We need ten of these a year, five for each robot. The piece ends a hydraulic rod, runs on a rail carriage and drives a pair of links.

Take the link pin's axis as datum, with x along the rod towards the cylinder. The pin is 10 mm in a bush 12 x 20, and crosses the rod's axis. The link plates' inner faces are 27.4 apart. The rod has an M10 x 1 thread, 9 mm of it usable, and a steel collar that seats at x = 21.5. It is tightened to 10 kN.

The carriage is 27 wide, with four M3 threads at 20 x 20 centred on the pin. At hips and waist its face lies 10 below the rod's axis; at the knees it lies 12.5 above. A 0.5 mm shim goes between. One piece must serve both.

The knee is the worst case: 10.3 kN push and 7.9 kN pull. Across the rod, the push gives up to 4.0 kN towards the carriage, and the pull up to 3.1 kN away from it.

One outline serves both mountings if its two faces lie at different heights: 9.5 below the rod's axis and 12 above it. With the shim, these meet the carriage at 10 or at 12.5. Four 3.4 mm holes run right through, so the screws can enter from either side.

I mill it from 7075-T6, with outline and bush seat in one set-up, which keeps the pin parallel to both carriage faces. It is 27 wide and leaves 0.2 to each link plate.

Beside the pin there are 3.5 mm of metal below and 6 above. At 7.9 kN that section carries 7,900 / (9.5 × 27) = 31 MPa. The rod is tightened to 10 kN, so the pull doesn't open its seat. Even with the whole pull on top, its thread carries about 17,900 / (π × 10 × 9) = 63 MPa in shear, against some 330 that 7075-T6 bears. The push goes through the collar's seat and not through the thread. The 3.1 kN away from the carriage is 780 N for each M3 screw; class 8.8, tightened to the usual 2 kN, keeps that joint shut.

A slope takes off the upper corner on the rod's side. The piece is left bare, so bush seat and thread keep their size.

The model, in CadQuery:

```python
"""Slider."""

import math
import cadquery as cq

ROD_THREAD = 10
ROD_THREAD_L = 11.5
ROD_COLLAR_T = 2.5
BUSH_D = 12
BLADE = 13.5
SLIDER_BACK, SLIDER_FOOT, SLIDER_TOP, CARRIAGE_HOLES, CARRIAGE_SHIM = 24, 10, 12, 10, 0.5

CLEARANCE = {3: 3.4, 4: 4.5, 5: 5.5, 6: 6.6, 8: 9}
POINT = 0.5 / math.tan(math.radians(59))  # a drill's point, in diameters


def rod_seat(x):
    """The tapped hole for the rod, from x towards -x."""
    pitch, lead = 1, 0.3
    core = ROD_THREAD - pitch
    threaded = round(ROD_THREAD_L - ROD_COLLAR_T + 1.5 * pitch + 0.05, 1)
    depth = round(threaded + 1.5 * pitch + 0.2, 1)
    return (
        cq.Workplane("XY")
        .polyline([
            (x, 0),
            (x, ROD_THREAD / 2 + lead),
            (x - lead, ROD_THREAD / 2),
            (x - threaded, ROD_THREAD / 2),
            (x - threaded, core / 2),
            (x - depth, core / 2),
            (x - depth - POINT * core, 0),
        ])
        .close()
        .revolve(360, (0, 0, 0), (1, 0, 0))
    )


EYE_BACK, FOOT = SLIDER_BACK - ROD_COLLAR_T, SLIDER_FOOT - CARRIAGE_SHIM

slider = (
    cq.Workplane("XY")
    .polyline([(-14, -FOOT), (EYE_BACK, -FOOT), (EYE_BACK, 9), (15, SLIDER_TOP), (-14, SLIDER_TOP)])
    .close()
    .extrude(BLADE, both=True)
)

# bush seat, with a lead at +z
slider = slider.faces(">Z").workplane(origin=(0, 0, 0)).hole(BUSH_D)
slider = slider.faces(">Z").edges("%CIRCLE").chamfer(0.5)

slider = slider.cut(rod_seat(EYE_BACK))

# rounded top corners
slider = slider.edges(cq.selectors.NearestToPointSelector((15, SLIDER_TOP, 0))).fillet(3)
slider = slider.edges(cq.selectors.NearestToPointSelector((-14, SLIDER_TOP, 0))).fillet(1)

# carriage screws
slider = (
    slider.faces(">Y")
    .workplane(origin=(0, 0, 0))
    .rarray(2 * CARRIAGE_HOLES, 2 * CARRIAGE_HOLES, 2, 2)
    .hole(CLEARANCE[3])
)

result = slider
```
